Design the face of a running humanoid robot. It also carries the ranging and stop radio, which must look forward through nothing that blocks it.

Datum: the neck's axis, at the neck's shoulder.
- The neck is fixed: 45 mm across below the shoulder, with a 36 mm spigot 37 mm high above it. The radio's lead leaves the spigot forward at height 20.
- The face goes on from the front, after the neck is in place. A rear piece then closes the head on a plane 8 mm behind the axis.
- Four 2.9 × 13 tapping screws come through 4 mm of the rear piece, at 46 mm to each side, height 20, and 36 mm to each side, height 182.
- Radio: 36 wide, 18 high, 10 deep, its back 40 mm ahead of the axis and its centre at height 23; glued in.
- Top of the head at 220. Wind and dry weather.

We build 50 robots a year.

The awkward demand is the way on: the seam lies 8 mm behind the neck's axis, so a plain round socket would catch on the spigot. From 1 mm ahead of the axis back to the seam the socket is therefore cut straight, 36.4 mm wide, and the flare under the chin likewise at 45.8. The face then slides on from the front. This cut thins the flare's lower edge most at the seam: an edge 49 mm across would keep only 0.26 mm there, too little to print. It is therefore 52 mm across, which leaves 1.8 mm. The rear piece's designer is asked for the same 52 mm, so that the flare meets its other half flush.

It is printed in PA12 and painted; a mould with this undercut shape is not worth making for 50 a year. The head is a hollow ring with 2.5 mm walls. Its open middle, about 130 mm high at the face, lets wind through.

The radio gets a window of 36.3 × 18.3 mm, which leaves room for paint and glue, and a 12 mm hole through the socket lets its lead in. A print can be 0.3 mm out, which may use up the play here and on the neck: window, socket and flare are scraped to size before painting, and socket and flare stay unpainted inside. Four 10 mm posts have 2.3 mm pilot holes, 12 deep, for the 9 mm of screw that reaches them.

The part in FreeCAD (millimetres):

```python
"""Head front. It faces -Y; the neck's axis is Z, and its shoulder lies at z = 1580."""

import math
import FreeCAD as App
import Part
from FreeCAD import Vector

HEIGHT = 1800
WINDOW_PLAY = 0.3  # on a printed and painted window, into which a bought part is glued
WALL = 2.5  # printed covers
POST_FLOOR = 4  # screw posts of the covers
TAPPING_PILOT = 2.3
Y = Vector(0, 1, 0)
NECK_D = 45
NECK_SPIGOT = 36
CHIN, HEAD_SEAM, NECK_TOP = 1580, 8, 1617
HEAD_ROWS = [(CHIN, 61, -42, 42, 4), (1590, 67, -48, 48, 4), (1614, 68, -50, 50, 4), (1630, 66, -53, 53, 3.4), (1670, 77, -68, 68, 2.8),
             (1728, 85, -80, 80, 2.6), (1760, 78, -76, 76, 2.5), (1785, 56, -56, 56, 2.3), (1796, 32, -32, 32, 2.1), (HEIGHT, 10, -10, 10, 2)]
OPENING_Z = 1621
OPENING = [(-90, 48, 70, 1754, 30), (90, 44, 49, 1705, 35)]  # y, half width below and above, top, corner radius
HEAD_SCREWS = [(x * s, z) for x, z in ((46, 1600), (36, 1762)) for s in (-1, 1)]
NECK_SCREWS, NECK_WAY = [(0, 1588), (0, 1611)], (0, 1600)  # the radio's lead leaves the neck between them
RADIO = (36, 10, 18)
RADIO_Z = 1603


def symmetric(corners):
    """A whole outline from the corners of its right half."""
    return [*corners, *((-c[0], *c[1:]) for c in reversed(corners))]


def contour(y, corners):
    """A polygon across Y, from (x, z, radius) corners."""
    points = [Vector(x, y, z) for x, z, radius in corners]
    arcs = []
    for k, corner in enumerate(points):
        radius = corners[k][2]
        before = (points[k - 1] - corner).normalize()
        after = (points[(k + 1) % len(points)] - corner).normalize()
        half_angle = before.getAngle(after) / 2
        reach = radius / math.tan(half_angle)
        middle = corner + (before + after).normalize() * (radius / math.sin(half_angle) - radius)
        arcs.append((corner + before * reach, middle, corner + after * reach))
    edges = []
    for k, arc in enumerate(arcs):
        following = arcs[(k + 1) % len(arcs)]
        edges.append(Part.LineSegment(arc[2], following[0]).toShape())
        edges.append(Part.Arc(*following).toShape())
    return Part.Wire(edges)


def rods(start, end, points, d):
    """Cylinders along Y from one level to another, at (x, z) points."""
    return [Part.makeCylinder(d / 2, abs(end - start), Vector(x, start, z), Vector(0, end - start, 0)) for x, z in points]


def spline(points, start, end):
    """A smooth cubic through points at unit steps, with the given derivatives at its ends."""
    last = len(points) - 1
    shares, rests = [0], [start]
    for k in range(1, last):
        share = 1 / (4 - shares[-1])
        rests.append(((points[k + 1] - points[k - 1]) * 3 - rests[-1]) * share)
        shares.append(share)
    slopes = [end]
    for share, rest in zip(reversed(shares), reversed(rests)):
        slopes = [rest - slopes[0] * share, *slopes]
    poles = [points[0], points[0] + start * (1 / 3)]
    for k in range(1, last):
        poles.append(points[k] * 2 - points[k + 1] + (slopes[k] * 2 + slopes[k + 1]) * (1 / 3))
    poles += [points[-1] - end * (1 / 3), points[-1]]
    curve = Part.BSplineCurve()
    curve.buildFromPolesMultsKnots(poles, [4] + [1] * (last - 1) + [4], [float(k) for k in range(last + 1)], False, 3)
    return curve.toShape()


def cross_section(z, half, front, back, full):
    """A superellipse across Z. Fullness: 2 is an ellipse, 6 nearly square."""
    mid, edges = (front + back) / 2, []
    for high in (back - mid, front - mid):
        turns = [k * math.pi / 400 for k in range(401)]
        rise = [math.sin(t) ** (2 / full) if 0 < k < 400 else 0 for k, t in enumerate(turns)]
        fine = [Vector(half * math.copysign(abs(math.cos(t)) ** (2 / full), math.cos(t)), mid + high * r, z) for t, r in zip(turns, rise)]
        run = [0]
        for a, b in zip(fine, fine[1:]):
            run.append(run[-1] + (b - a).Length)
        points = [fine[0]]
        for k in range(1, 12):
            s = run[-1] * k / 12
            i = sum(r <= s for r in run) - 1
            points.append(fine[i] + (fine[i + 1] - fine[i]) * ((s - run[i]) / (run[i + 1] - run[i])))
        points.append(fine[-1])
        way = Y * math.copysign(run[-1] / 12, high)
        edges.append(spline(points, way, way * -1))
    return Part.Wire(edges)


def even(rows):
    """Rows at even steps, on curves that pass through the given ones and never overshoot them."""
    steps = [math.hypot(b[0] - a[0], max(abs(v - u) for u, v in zip(a[1:4], b[1:4]))) for a, b in zip(rows, rows[1:])]
    rates = [[(v - u) / h for u, v in zip(a, b)] for a, b, h in zip(rows, rows[1:], steps)]
    slopes = [rates[0], *([2 * p * q / (p + q) if p * q > 0 else 0 for p, q in zip(a, b)] for a, b in zip(rates, rates[1:])), rates[-1]]
    out, count = [], max(round(sum(steps) / 18), 16)
    for i in range(count):
        s, k = i * sum(steps) / (count - 1), 0
        while k < len(steps) - 1 and s > steps[k]:
            s, k = s - steps[k], k + 1
        t, h = s / steps[k], steps[k]
        out.append([(1 + 2 * t) * (1 - t) ** 2 * a + t * (1 - t) ** 2 * h * p + t * t * (3 - 2 * t) * b + t * t * (t - 1) * h * q
                    for a, b, p, q in zip(rows[k], rows[k + 1], slopes[k], slopes[k + 1])])
    return out


def column(rows, wall=0, ends=(0, 0)):
    """An upright body from rows of z, half width, front, back and fullness,
    less wall all round; ends draws its first and last row in."""
    near = [(rows[max(k - 1, 0)], rows[min(k + 1, len(rows) - 1)]) for k in range(len(rows))]
    rows = [[r[0], *(r[i] + wall * math.hypot(1, (b[i] - a[i]) / (b[0] - a[0])) * (1 if i == 2 else -1) for i in range(1, 4)), r[4]]
            for r, (a, b) in zip(rows, near)]
    rows[0][0] += ends[0]
    rows[-1][0] -= ends[1]
    return Part.makeLoft([cross_section(*r) for r in even(rows)], True, False, False, 8)


def posts(foot, far, points, inside, d):
    """Screw posts from foot to far, trimmed to the solid given as inside."""
    return [solid for post in rods(foot, far, points, d) for solid in post.common(inside).Solids]


FAR = 220  # beyond every cover


def head_opening(grow=0):
    rims = [contour(y, symmetric([(below + grow, OPENING_Z - grow, 4 + grow), (above + grow, top + grow, radius + grow)]))
            for y, below, above, top, radius in OPENING]
    return Part.makeLoft(rims, True, True)


def head_shell():
    """The hollow ring, with its screw posts and the socket for the neck."""
    shell = column(HEAD_ROWS).cut(head_opening())
    shell = shell.cut(column(HEAD_ROWS[:-1], WALL, (WALL, 1)).cut(head_opening(WALL)))
    inside = column(HEAD_ROWS[:-1], WALL / 2)
    shell = shell.fuse(posts(-FAR, FAR, HEAD_SCREWS, inside, 10))
    shell = shell.fuse(posts(0, FAR, NECK_SCREWS, inside, 13))

    height = OPENING_Z - 1 - (CHIN + 1)
    socket = Part.makeCylinder(NECK_SPIGOT / 2 + POST_FLOOR + 1, height, Vector(0, 0, CHIN + 1))
    bar = Part.makeBox(HEAD_SCREWS[1][0] - HEAD_SCREWS[0][0], 6, height, Vector(HEAD_SCREWS[0][0], HEAD_SEAM - 3, CHIN + 1))
    shell = shell.fuse(socket.fuse(bar).removeSplitter()).removeSplitter()
    shell = shell.cut(Part.makeCylinder((NECK_SPIGOT + 0.2) / 2, NECK_TOP + 1 - CHIN, Vector(0, 0, CHIN)))

    # the flare under the chin; its edge keeps 1.8 beside the straight cut
    flare = Part.makeCone((NECK_D + 7) / 2, (NECK_D + 20) / 2, 10, Vector(0, 0, CHIN - 9))
    flare = flare.cut(Part.makeCylinder((NECK_D + 0.6) / 2, 10, Vector(0, 0, CHIN - 9)))
    return shell.fuse(flare).removeSplitter()


part = head_shell()
part = part.cut(Part.makeBox(2 * FAR, FAR, 2 * FAR, Vector(-FAR, HEAD_SEAM, CHIN - FAR / 2)))
part = part.cut(rods(HEAD_SEAM, HEAD_SEAM - 12, HEAD_SCREWS, TAPPING_PILOT))

half_width, half_height = (RADIO[0] + WINDOW_PLAY) / 2, (RADIO[2] + WINDOW_PLAY) / 2
window = contour(-FAR, symmetric([(half_width, RADIO_Z - half_height, 2), (half_width, RADIO_Z + half_height, 2)]))
part = part.cut(Part.Face(window).extrude(Y * (FAR - 30)))
part = part.cut(rods(0, -30, [NECK_WAY], 12))

part = part.cut(Part.makeBox(NECK_SPIGOT + 0.4, HEAD_SEAM + 1, NECK_TOP + 1 - CHIN, Vector(-NECK_SPIGOT / 2 - 0.2, -1, CHIN)))
part = part.cut(Part.makeBox(NECK_D + 0.8, HEAD_SEAM + 1, 10, Vector(-NECK_D / 2 - 0.4, -1, CHIN - 10)))

result = part.removeSplitter()
Part.show(result)
```
